Two turntables in an analyser use the same position mark. One has nine equal stations, the other six. A light barrier must see each station pass and recognise home.

Datum: the shaft axis and the hub face against which the part lies.
- Shaft: 20 across, passing through, with a flat at 0°.
- Hub: three M3 threads on a 16 mm radius, at 60°, 180° and 300°.
- Light barrier: beam parallel to the shaft at radius 46. Its throat ends at radius 50 and is open from 3 mm on the hub's side of the face to 5 mm on the other.
- Home must be at 0°, in line with the flat.
- Speed up to 180°/s. No load. Dry, but near water.
- Yearly need: 600.

Nine and six places share a pitch of 20°, so eighteen marks serve both turntables with one part.

The disc is laser cut from 1 mm stainless 304. It is opaque, stays flat and needs no coating. At 98 across it ends 1 mm short of the barrier's throat, with 3 mm or more free on either face.

The marks are slots open to the rim, 6 deep, so the beam at radius 46 passes through their middle. Seventeen are 2 wide and the one at 0° is 6 wide. At 180°/s the rim passes the beam at 145 mm/s. A narrow slot then gives 14 ms of light and home gives 41, which are easy to tell apart.

The bore is 20.3, and three 3.4 mm holes take the screws. These holes repeat every 120°, so the disc could be fitted wrongly. The fitter must line up the wide slot with the shaft's flat.

The model, in CadQuery:

```python
"""Code disc. Eighteen slots count the steps; the wide one is home."""

import cadquery as cq

M3 = 3.4

BEARING_BORE = 20
CODE_DISC_R = 49


def code_blank(thick):
    return (
        cq.Workplane("XY")
        .circle(CODE_DISC_R)
        .circle((BEARING_BORE + 0.3) / 2)
        .polarArray(16, 60, 360, 3)
        .circle(M3 / 2)
        .extrude(-thick)
    )


disc = (
    code_blank(1)
    .polarArray(CODE_DISC_R, 0, 360, 18)
    .rect(12, 2)
    .cutBlind(-1)
    .moveTo(CODE_DISC_R - 2.5, 0)
    .rect(7, 6)
    .cutBlind(-1)
)

result = disc
```
